- Closes one flank of a drone's body and lets warm air out. Datum: body centre, underside of the base plate, mm. The same piece should serve both flanks, turned by 180°.
- Base plate: 1.5 thick, edge at x = 168; beyond y = ±107 it flares outward, under the panel's ends. Screws come up at (161, ±85).
- Frame inside: webs reach x = 152; a leg's box reaches x = 160 for y from 10 to 70 (from -70 to -10 as the turned piece meets it); an upper plate reaches x = 161, between z = 61.5 and 63.
- Canopy wall: x = 136 for y within ±50, running in to x = 118 at y = ±192, from z = 65 up.
- Neighbouring covers begin at y = ±116.
- Loads: wind, and a hand that lifts the aircraft clumsily.
- Sun and rain.
- Yearly need: 100.

The panel must clear the upper plate and still reach the canopy. Its wall therefore stands at x = 170, turns in over a 12 mm bevel and ends in a flat top at z = 70. The top's inner edge follows the canopy with a 0.3 mm gap, and the ends keep the same gap to the next covers.

Sintered PA12 suits a hundred pieces without a mould, and allows the bosses to grow from the wall. At 1.2 mm the skin is light; the bevel stiffens it lengthwise. Paint protects it from sun.

Two 8 mm bosses stand on the base plate, each tied to the wall by a web, and take thread-forming screws from below. No screw shows on the flank.

Six slots of 48 x 2.4 mm give some 690 mm² for air. They lie in a shallow 110 x 26 mm panel. Everything is symmetrical about y = 0, so the piece fits either side.

The model, in build123d:

```python
"""Side panel, drawn where it sits on the aircraft: the base plate's underside, the brief's z = 0, lies at z = 422 here."""

import math
from build123d import *

PLATE = 1.5
BAY = 60  # clear height between the centre plates
LOWER_Z = 422
BAY_Z = LOWER_Z + PLATE
MID_Z = BAY_Z + BAY / 2
UPPER_Z = BAY_Z + BAY
TOP_Z = UPPER_Z + PLATE
PILOT = 2.3  # for 2.9 mm thread-forming screws
GAP = 0.3  # seam between printed covers
SKIN, ENGRAVED = 1.2, 0.4
LEDGE_Z = 492
BEVEL = 12
CANOPY_PLAN = [(80, -264), (91, -247), (118, -192), (136, -50), (136, 50), (118, 192), (108, 200)]
SIDE_SCREW = (161, -85)
SIDE_X, SIDE_VENT = 170, (110, 26)
BAND_PLAN = [(190, 116), (190, 158), (158, 190)]
ADD = Mode.ADD
CUT = Mode.SUBTRACT
LOW = (Align.CENTER, Align.CENTER, Align.MIN)
UP = (0, 0, 1)


def whole(half):
    """A closed outline from its +x half."""
    return [*half, *[(-x, y) for x, y in reversed(half) if x]]


def facing(point, direction):
    """A place whose z axis points along direction."""
    return Location(Plane(point, z_dir=direction))


def profile(plane, points, grow=0, radius=0):
    with BuildSketch(plane) as sketch:
        turn = sum(a[0] * b[1] - a[1] * b[0] for a, b in zip(points, [*points[1:], points[0]]))
        Polygon(*(points if turn > 0 else points[::-1]), align=None)
        if grow:
            offset(amount=grow, kind=Kind.INTERSECTION)
        if radius:
            fillet(sketch.vertices(), radius)
    return sketch.sketch


def prism(plane, points, start, end, mode=ADD, grow=0, radius=0):
    extrude(profile(plane.offset(start), points, grow, radius), amount=end - start, dir=plane.z_dir, mode=mode)


def prisms(plane, outlines, start, end, mode=ADD, radius=0):
    extrude([profile(plane.offset(start), points, radius=radius).face() for points in outlines], amount=end - start, dir=plane.z_dir, mode=mode)


def block(x0, x1, y0, y1, z0, z1, mode=ADD):
    with Locations(((x0 + x1) / 2, (y0 + y1) / 2, (z0 + z1) / 2)):
        Box(abs(x1 - x0), abs(y1 - y0), abs(z1 - z0), mode=mode)


def rods(d, points, direction, length, mode=ADD):
    with Locations(*[facing(p, direction) for p in points]):
        Cylinder(d / 2, length, align=LOW, mode=mode)


def pins(d, points, z0, z1, mode=ADD):
    rods(d, [(x, y, z0) for x, y in points], UP, z1 - z0, mode)


def rectangle(x0, x1, y0, y1):
    return [(x0, y0), (x1, y0), (x1, y1), (x0, y1)]


def centred(width, height, x=0, y=0):
    return rectangle(x - width / 2, x + width / 2, y - height / 2, y + height / 2)


ALONG_Y = Plane((0, 0, 0), x_dir=(1, 0, 0), z_dir=(0, -1, 0))  # sketches in x and z; offsets run toward -y
SIDE_SCREWS = [SIDE_SCREW, (SIDE_SCREW[0], -SIDE_SCREW[1])]


def canopy_room(z):
    """Clears a cover from the canopy's wall, above z."""
    prism(Plane.XY, whole(CANOPY_PLAN), z, 540, CUT, grow=GAP)


def plate_bosses(points, toward):
    """Screw bosses that stand on the lower plate, each tied to its wall by a web."""
    for (x, y), (u, v) in zip(points, toward):
        with Locations(Pos(x, y, 0) * Rot(0, 0, math.degrees(math.atan2(v, u)))):
            block(0, math.hypot(u, v), -3.5, 3.5, BAY_Z, BAY_Z + 11)
    pins(8, points, BAY_Z, BAY_Z + 11)
    pins(PILOT, points, BAY_Z, BAY_Z + 11, CUT)


half, slope = BAND_PLAN[0][1] - GAP, SKIN * 0.41
with BuildPart() as panel:
    prism(ALONG_Y, [(120, LEDGE_Z), (SIDE_X - BEVEL, LEDGE_Z), (SIDE_X, LEDGE_Z - BEVEL), (SIDE_X, LOWER_Z), (SIDE_X - SKIN, LOWER_Z), (SIDE_X - SKIN, LEDGE_Z - BEVEL - slope),
                    (SIDE_X - BEVEL - slope, LEDGE_Z - SKIN), (120, LEDGE_Z - SKIN)], -half, half)
    block(160, SIDE_X, -half, half, LOWER_Z, BAY_Z, CUT)
    canopy_room(TOP_Z)
    plate_bosses(SIDE_SCREWS, [(SIDE_X - 0.6 - SIDE_SCREW[0], 0)] * 2)
    prism(Plane.YZ, centred(*SIDE_VENT, 0, MID_Z), SIDE_X - ENGRAVED, SIDE_X, CUT, radius=3)
    prisms(Plane.YZ, [rectangle(end * 2, end * (SIDE_VENT[0] / 2 - 5), MID_Z + z - 1.2, MID_Z + z + 1.2) for z in (-7, 0, 7) for end in (1, -1)], SIDE_X - SKIN, SIDE_X, CUT)

result = panel.part
```
